The fan of a server's CPU cooler needs a marker on top that shows the fitter which way the air flows. The only flat place is a strip on the fan's housing, 15.6 mm wide at its narrowest and 25 mm long in the direction of the air; beyond its edges the surface curves away. The housing is glass-filled plastic in 35 °C air. The server's cover is about 7 mm above. 50,000 are needed a year.

A marker that overlapped the curved surface would lift at its edges, so it stays on the flat: 15 mm wide and 20 mm long, with the long side along the airflow to give an arrow the most room. That leaves 0.3 mm at each side, so it has to be placed with care.

Self-adhesive polyester, 0.1 mm thick, stands the temperature and adds almost no height. The corners have a 2 mm radius, because sharp corners peel first. It is cut with a steel-rule die, which is cheap to make for so plain an outline.

The part in CadQuery (millimetres):

```python
"""Label."""

import cadquery as cq

LABEL_W = 15
LABEL_L = 20
LABEL_T = 0.1
LABEL_R = 2

label = (
    cq.Workplane("XY")
    .rect(LABEL_W, LABEL_L)
    .extrude(LABEL_T)
    .edges("|Z")
    .fillet(LABEL_R)
)

result = label
```
